Air at 6 bar drives this piston up a greased, anodised aluminium bore, Ø16 H7, and a spring sends it back. Heights are from the bore's floor, on which the piston rests and through whose middle the air enters. The stroke is 8.25 mm and the bore's guiding length ends at 30.4 mm. A bought U-cup, 16 × 10 × 3 mm, seals it with the lips towards the floor. On top it carries a steel wedge, whose shoulder must stand at 22.5 mm and whose barbed spigot is Ø6.09 and 13 mm long; the thrust through it is 120 N. It should survive two million strokes at up to 60 °C, with the bore's outside clamped. 500 pistons are made a year.

Acetal slides on greased anodised aluminium without a separate guide ring, and barbs hold well in it. It is turned from rod.

Acetal grows more than the bore. At 60 °C a Ø15.8 piston loses about 0.055 of its 0.2 clearance, so it still runs free when the clamp squeezes the bore a little.

The seal groove has a Ø10 root and is 3.5 wide, 0.5 more than the seal. Below it the skirt is only Ø15, so air reaches the lips at once. A Ø12 waist from 8 to 17 mm stores grease between two lands, which guide the piston near its ends.

The wedge's hole is Ø6, giving 0.09 of press, and 14 deep for the 13 mm spigot. Its drill point ends 7.4 mm above the floor, clear of the seal groove, so no air can leak through the middle. At the waist 3 mm of wall remains round the spigot.

The part in CadQuery (millimetres):

```python
"""Piston. It stands on z = 0, the bore's floor; only BORE_FLOOR and PISTON_TOP count from the air port's outer end, 11 below that floor."""

import math
import cadquery as cq

BORE_FLOOR = 11
REAM_SHORT = 0.5
DRILL_POINT = 140
HOLE_CHAMFER = 0.3
PISTON_D, PISTON_TOP, PISTON_CHAMFER = 15.8, 33.5, 0.5  # the acetal still runs free at 80 C, with the bore's outside clamped
SKIRT_D, SKIRT_L = 15, 2  # lets the air reach the seal's lips
WAIST_D, WAIST_FROM, WAIST_TO = 12, 8, 17  # holds grease between the two lands
SEAL_ID = 10
GROOVE_W = 3.5
SPIGOT_D = 6
SPIGOT_DRILL, SPIGOT_HOLE_L = 5.8, 14


def tan(degrees):
    return math.tan(math.radians(degrees))


def drill_point(diameter):
    return diameter / 2 / tan(DRILL_POINT / 2)


PISTON_L = PISTON_TOP - BORE_FLOOR

r, c, groove_top, floor = PISTON_D / 2, PISTON_CHAMFER, SKIRT_L + GROOVE_W, PISTON_L - SPIGOT_HOLE_L

# The half section through points (radius, z).
piston = (
    cq.Workplane("XZ")
    .polyline([
        (0, 0), (SKIRT_D / 2 - c, 0), (SKIRT_D / 2, c), (SKIRT_D / 2, SKIRT_L),
        (SEAL_ID / 2, SKIRT_L), (SEAL_ID / 2, groove_top), (r, groove_top),
        (r, WAIST_FROM), (WAIST_D / 2, WAIST_FROM), (WAIST_D / 2, WAIST_TO), (r, WAIST_TO),
        (r, PISTON_L - c), (r - c, PISTON_L),
        (SPIGOT_D / 2 + HOLE_CHAMFER, PISTON_L), (SPIGOT_D / 2, PISTON_L - HOLE_CHAMFER),
        (SPIGOT_D / 2, floor + REAM_SHORT), (SPIGOT_DRILL / 2, floor + REAM_SHORT),
        (SPIGOT_DRILL / 2, floor), (0, floor - drill_point(SPIGOT_DRILL)),
    ])
    .close()
    .revolve(360, (0, 0, 0), (0, 1, 0))
)

result = piston
```
